A soft underwater finger is driven by water in a shallow channel, and this part closes that channel and swells. It bonds to the finger's body, which is Shore 20A silicone, 9 mm wide. From the root end, the bonding face runs straight for 21 mm, follows a hollow arc of R28.35 through 45°, and runs straight for another 91 mm. The channel is 5 mm wide, centred, and stops 2 mm short of the tip. At 41 kPa over the sea it should swell to about 22 mm² in section, and it must survive the supply's 45 kPa relief setting. We need 120 a year.

The bond has to stretch with both parts, so I use the body's own rubber, Shore 20A silicone, and cure the two together with a thin wet coat. Then there is no hard edge to peel.

It covers the body's full 9 mm width, which gives 2 mm of bond on each side of the channel, and runs from root to tip. The thickness is 0.35 mm. A section of 22 mm² has a radius of about 2.6 mm, so at the relief setting 0.045 x 2.6 / 0.35 gives 0.33 N/mm² on the unstretched film. The film thins as it swells, so the true stress is higher and a burst test has to confirm it.

It is cut flat from drawn film. So thin a strip takes the 45° arc when it is laid on the body, and needs no mould of its own.

The part in CadQuery (millimetres):

```python
"""Membrane.

The origin is the centre of the 45° arc, not the root end. At the tip, x runs along the strip and z from the bonding face to the free face.
Heights count from the finger's gripping face, which lies 1.65 under the bonding face.
"""

import math
import cadquery as cq

HOLDER_L = 18
FINGER_W, FINGER_L = 9, 136
FIBRE_T, FLOOR_T = 0.15, 1
CHANNEL_H = 0.5
MEMBRANE_T = 0.35
FINGER_T = FIBRE_T + FLOOR_T + CHANNEL_H + MEMBRANE_T
BODY_TOP = FINGER_T - MEMBRANE_T
ROOT_OUT = 3  # the root end stands out this far from the clamp that holds the next 18 mm of the finger
HELD_L = ROOT_OUT + HOLDER_L
BOW, BOW_R = 45, 30
BOW_END = HELD_L + BOW_R * math.radians(BOW)
BOW_MID = (HELD_L + BOW_END) / 2


def station(along, height=0):
    """The point (x, z) so far along a finger, and so high over its gripping face."""
    on_bow = min(max(along, HELD_L), BOW_END)
    angle = (BOW_END - on_bow) / BOW_R
    x, z = along - on_bow, height - BOW_R
    return (
        x * math.cos(angle) + z * math.sin(angle),
        z * math.cos(angle) - x * math.sin(angle),
    )


width = FINGER_W
low = BODY_TOP
high = FINGER_T
start = 0
end = FINGER_L

result = (
    cq.Workplane("XZ")
    .moveTo(*station(start, low))
    .lineTo(*station(HELD_L, low))
    .threePointArc(station(BOW_MID, low), station(BOW_END, low))
    .lineTo(*station(end, low))
    .lineTo(*station(end, high))
    .lineTo(*station(BOW_END, high))
    .threePointArc(station(BOW_MID, high), station(HELD_L, high))
    .lineTo(*station(start, high))
    .close()
    .extrude(width / 2, both=True)
)
```
